To take the play out of a robot's torch drive, a second gear is sprung against the main one, so that together they fill the gaps of an 18-tooth, module 0.8 pinion. The main gear has 87 teeth and a 50 mm sleeve for this part to turn on, with 3.55 mm between its face and a snap ring; four springs, 4 mm thick, 12.5 mm long free and 10 mm fitted, at 12 N/mm, lie crosswise at 29.5 mm radius, half sunk in each gear. It works in grease, and 1,500 are wanted a year.

The part has to match the main gear's teeth and turn slightly against it. It therefore has the same 87 teeth of module 0.8, hobbed and hardened in 42CrMo4.

It is 3.5 mm thick, which leaves 0.05 mm of end play under the snap ring. The 50.2 mm bore turns freely on the sleeve.

Each spring pushes with 2.5 × 12 = 30 N, so the four give 4 × 30 × 29.5 = 3.5 N m. That is 100 N at the teeth, and the narrow face bears it easily.

The spring pockets are 2 mm deep, half a spring, and leave 1.5 mm of floor. They are 11.5 mm long. The spring bears on one end, and the spare 1.5 mm at the other lets the gears shift. The pockets stay just inside the tooth roots.

The blank is turned from tube, since nearly half of a solid bar would be bored away.

The model, in build123d:

```python
"""Split gear."""

import math
from collections import namedtuple
from build123d import *

STOCK = 3  # on the machined faces of castings
LEAD = 0.5  # lead-in of seats and spigots
PITCH = {3: 0.5, 4: 0.7, 5: 0.8, 6: 1, 8: 1.25, 10: 1.5, 12: 1.75, 14: 2, 16: 2}


def polar(r, angle):
    return r * math.cos(math.radians(angle)), r * math.sin(math.radians(angle))


def oblong(u0, u1, v0, v1, r=0):
    return [(u, v, r) if r else (u, v) for u, v in ((u0, v0), (u1, v0), (u1, v1), (u0, v1))]


EXIT_SLOPE = 50
MODULE = 0.8
RING_TEETH = 87
BACKLASH = 0.02
SPLIT_X = 73.5
SPRING_R = 29.5
SPRING_D = 4
SPRING_FITTED = 10
SEAL_GEAR = (50, 58, 4)
WAYS = {"+X": (1, 0, 0), "-X": (-1, 0, 0), "+Y": (0, 1, 0), "-Y": (0, -1, 0), "+Z": (0, 0, 1), "-Z": (0, 0, -1)}
WAYS["+X+Z"] = tuple(Vector(1, 0, 0).rotate(Axis.Y, -EXIT_SLOPE))
CUT = Mode.SUBTRACT


def on(axis, level, points=((0, 0),), about=(0, 0)):
    """A pattern's points on a plane across an axis; the other two coordinates keep their order."""
    k = "XYZ".index(axis[-1])
    flat = [(u + about[0], v + about[1]) for u, v in points]
    return [(*p[:k], level, *p[k:]) for p in flat]


def facing(way, point, turn=0):
    """A place at a point with its z along one of the ways."""
    return Plane(point, (0, 1, 0) if "X" in way else (1, 0, 0), WAYS[way]).location * Rot(0, 0, turn)


def across(axis, level):
    return {"X": Plane.YZ.offset(level), "Y": Plane.XZ.offset(-level), "Z": Plane.XY.offset(level)}[axis]


def outline(points, inset=0.0):
    """A face through corners (x, y, radius), listed anticlockwise, and drawn in by inset."""
    spots, arcs = [Vector(p[:2]) for p in points], []
    for k, spot in enumerate(spots):
        a, b = (spot - spots[k - 1]).normalized(), (spots[(k + 1) % len(spots)] - spot).normalized()
        turn = math.atan2(a.cross(b).Z, a.dot(b))
        inward = Vector(-a.Y - b.Y, a.X + b.X).normalized()
        spot += inward * (inset / math.cos(turn / 2))
        r = max(points[k][2] - math.copysign(1, turn) * inset, min(points[k][2], 1)) if points[k][2:] else 0
        run, rise = r * abs(math.tan(turn / 2)), math.copysign(r / math.cos(turn / 2) - r, turn)
        arcs.append((spot - a * run, spot + inward * rise, spot + b * run) if r else (spot,))
    edges = []
    for before, arc in zip(arcs[-1:] + arcs, arcs):
        edges += [Edge.make_line(before[-1], arc[0])] + ([Edge.make_three_point_arc(*arc)] if arc[1:] else [])
    return Face(Wire(edges))


def prism(axis, a, b, face, edge=0):
    """A sketch or outline extruded along an axis from a to b, with its two rims rounded by edge."""
    face = outline(face) if isinstance(face, list) else face.faces()[0]
    solid = Solid.extrude(across(axis, a) * face, Vector(WAYS["+" + axis]) * (b - a))
    ends = solid.faces().sort_by(getattr(Axis, axis))
    return solid.fillet(edge, ends[0].edges() + ends[-1].edges()) if edge else solid


def rod(axis, a, b, d, at=(0, 0), end_d=None):
    """A cylinder or cone along an axis from a to b."""
    plane = Plane(facing(("+" if b > a else "-") + axis, on(axis, a, [at])[0]))
    return Solid.make_cone(d / 2, end_d / 2, abs(b - a), plane) if end_d else Solid.make_cylinder(d / 2, abs(b - a), plane)


def spun(points):
    """A profile of (radius, z) or (radius, z, corner radius) revolved about z."""
    return Solid.revolve(Plane.XZ * outline(points), 360, Axis.Z)


Feature = namedtuple("Feature", "kind up points size depth radius cored", defaults=(0, 0))


def pocket(up, level, u0, u1, v0, v1, height=STOCK, r=11, kind="pocket"):
    return Feature(kind, up, on(up, level, [((u0 + u1) / 2, (v0 + v1) / 2)]), (u1 - u0, v1 - v0), height, r)


def pilot_of(feature):
    """Diameter and full depth of the hole that is drilled first."""
    if feature.kind == "tap":
        return round(feature.size - PITCH[feature.size] + 0.01, 1), feature.depth + 2 * PITCH[feature.size]
    return (feature.size - 0.2, feature.depth + 1) if feature.kind == "ream" else (feature.size, feature.depth)


def hollow_of(feature):
    kind, size, depth = feature.kind, feature.size, feature.depth
    if kind in ("pocket", "face", "tick"):
        return prism("Z", 0, depth, oblong(-size[0] / 2, size[0] / 2, -size[1] / 2, size[1] / 2, feature.radius))
    r = size / 2
    if kind == "groove":
        return spun(oblong(r - feature.radius, r + feature.radius, 0, depth))
    if kind == "seat":
        return spun([(0, 0), (r, 0), (r, depth - LEAD), (r + LEAD, depth), (0, depth)])
    if kind in ("recess", "sink", "back"):
        return rod("Z", 0, depth if kind == "recess" else -depth, size)
    d, deep = pilot_of(feature)
    step = [(d / 2, -deep), (d / 2, -depth)] if deep > depth else []
    return spun([(0, -deep - d / 2 * math.tan(math.radians(20))), *step, (r, -depth), (r, 0), (0, 0)])


def machine(features):
    """Takes the features out of the part that is being built."""
    for feature in features:
        hollow = hollow_of(feature)
        add([facing(feature.up, point) * hollow for point in feature.points], mode=CUT, clean=False)


Turned = namedtuple("Turned", "start outside inside")
SPLIT_GEAR = Turned(70, [(MODULE * (RING_TEETH + 2), SPLIT_X)], [(SEAL_GEAR[0] + 0.2, SPLIT_X)])


def contour(start, steps, side):
    """(radius, z) along the outside (side 1) or the bore (side -1), with a lead-in on each edge that stands out."""
    points, radii = [], [None, *(d / 2 for d, _ in steps), None]
    for k, (d, end) in enumerate(steps):
        first, last = (LEAD if other is None else min(max(side * (d / 2 - other), 0), LEAD) for other in (radii[k], radii[k + 2]))
        points += [(round(d / 2 - side * first, 4), start), (round(d / 2, 4), start + LEAD * (first > 0)), (round(d / 2, 4), end - LEAD * (last > 0)), (round(d / 2 - side * last, 4), end)]
        start = end
    return list(dict.fromkeys(points))


def turned(shape):
    bore = contour(shape.start, shape.inside, -1) or [(0, shape.start), (0, shape.outside[-1][1])]
    return spun(contour(shape.start, shape.outside, 1) + bore[::-1])


def tooth_gaps(teeth, low, high):
    """The gaps of a 20 degree involute gear that has a tooth on x."""
    pitch, pressure = MODULE * teeth / 2, math.radians(20)
    base, root = pitch * math.cos(pressure), pitch - 1.25 * MODULE
    radii = [root + 2.4 * MODULE * k / 5 for k in range(6)]
    rolled = [math.acos(min(base / r, 1)) for r in radii]
    half = [90 / teeth + math.degrees(BACKLASH / 2 / pitch + math.tan(a) - a - math.tan(pressure) + pressure) for a in rolled]
    left, right = ([polar(r, 180 / teeth + s * h) for r, h in zip(radii, half)] for s in (-1, 1))
    gap = Face(Wire([Edge.make_spline(left), Edge.make_line(left[-1], right[-1]), Edge.make_spline(right[::-1]), Edge.make_line(right[0], left[0])]))
    return [Rot(0, 0, 360 * k / teeth) * prism("Z", low, high, gap) for k in range(teeth)]


def spring_pockets(up, floor, spare):
    """Each gear holds half of each spring, and bears on one of its ends; at the other the pocket is longer by spare."""
    low, high = sorted((-math.copysign(SPRING_FITTED / 2, spare), math.copysign(SPRING_FITTED / 2, spare) + spare))
    for k in range(4):
        u, v, _ = zip(*(Vector(SPRING_R + r, t).rotate(Axis.Z, 90 * k) for r, t in ((-2.8, low), (2.8, high))))
        yield pocket(up, floor, *sorted(u), *sorted(v), abs(floor - SPLIT_X), 0.8)


SPLIT_GEAR_FEATURES = list(spring_pockets("+Z", SPLIT_X - SPRING_D / 2, -1.5))
shape = SPLIT_GEAR
features = SPLIT_GEAR_FEATURES
within = None
less = tooth_gaps(RING_TEETH, 69, SPLIT_X + 1)

with BuildPart() as piece:
    add(turned(shape))
    if within:
        add(within, mode=Mode.INTERSECT)
    if less:
        add(less, mode=CUT)
    machine(features)

result = piece.part
```
